Loose 20 mm pulp balls lie on a slowly turning wheel. Its pockets carry them singly through a short tunnel to an outlet. I need something in each tunnel mouth that keeps loose balls out and never jams on one that is half in its pocket.

Heights are from the wheel's top face, radii from its axis. A ball seated in its pocket stands 0.5 mm proud. The tunnel's roof is at 22 mm, and above it is a flat face with two 2.2 mm screws at height 26, at radii 59 and 71. The tunnel's inner wall is at radius 52.5; outside, a fixed rim begins at 77.5. The wheel moves at 0.2 m/s there, in either mouth's direction. Balls weigh 1.2 g and are soft. Dust and damp are normal. Two per machine, 80 a year.

A stiff gate would crush a half-seated ball or stall the wheel, so the barrier has to bend. I cut it by laser from 2 mm EPDM sheet; it is flat, and 80 a year need no tool.

It is 23 mm wide, which leaves 1 mm to the tunnel's inner wall and 1 mm to the outer rim. The lower edge hangs 2.5 mm above the wheel. That clears a seated ball by 2 mm, while a loose one, standing 20 mm high, meets rubber over nearly its whole height.

Two slits divide it into three fingers about 7 mm wide, so a ball that is half caught bends only those it touches. The fingers hang 19.5 mm below the roof, and the slits stop 2 mm short of it. Above them the strip stays whole and takes the two screws in 2.5 mm holes.

The model, in build123d:

```python
"""Wiper. Three rubber fingers hang in each mouth of the tunnel, here called the shield: they sweep loose balls off the wheel, and bend away from one that is caught in a pocket.

The origin is midway between the two screws, on the face that they enter, 26 above the wheel's top; x runs along the radius, y up and z out of the tunnel.
DECK_H, SHIELD_H, WIPER_EDGE and WIPER_SCREW_H are heights from a level 51 below the wheel's top."""

from build123d import *

SMALL_CLEAR = 2.5
DECK_H = 29
DECK_T = 2.5
SHIELD_H = (54, 73, 79, 90)  # foot, roof, and the top at the inner and the outer wall
WIPER = (23, 27.5, 2)
WIPER_EDGE = DECK_H + DECK_T + 22
WIPER_SCREW_H = 77
WIPER_SCREWS = (-6, 6)
WIPER_SLITS = (-4, 4)


def bosses(points, diameter, start, end, plane=Plane.XY, mode=Mode.ADD):
    """Round bosses between two levels of a plane."""
    circles = [plane.offset(start) * Pos(*at) * Face(Wire.make_circle(diameter / 2)) for at in points]
    extrude(Compound(circles), end - start, dir=plane.z_dir, mode=mode)


def holes(points, diameter, start, end, plane=Plane.XY):
    bosses(points, diameter, start, end, plane, Mode.SUBTRACT)


def block(x, y, z, mode=Mode.ADD):
    """A box between two values on each axis."""
    add(Solid.make_box(*(abs(b - a) for a, b in (x, y, z)), Plane((min(x), min(y), min(z)))), mode=mode)


width, length, thick = WIPER
edge = WIPER_EDGE - WIPER_SCREW_H
with BuildPart() as wiper:
    block((-width / 2, width / 2), (edge, edge + length), (0, thick))
    for x in WIPER_SLITS:
        block((x - 0.4, x + 0.4), (edge, SHIELD_H[1] - WIPER_SCREW_H - 2), (0, thick), Mode.SUBTRACT)
    holes([(x, 0) for x in WIPER_SCREWS], SMALL_CLEAR, 0, thick)

result = wiper.part
```
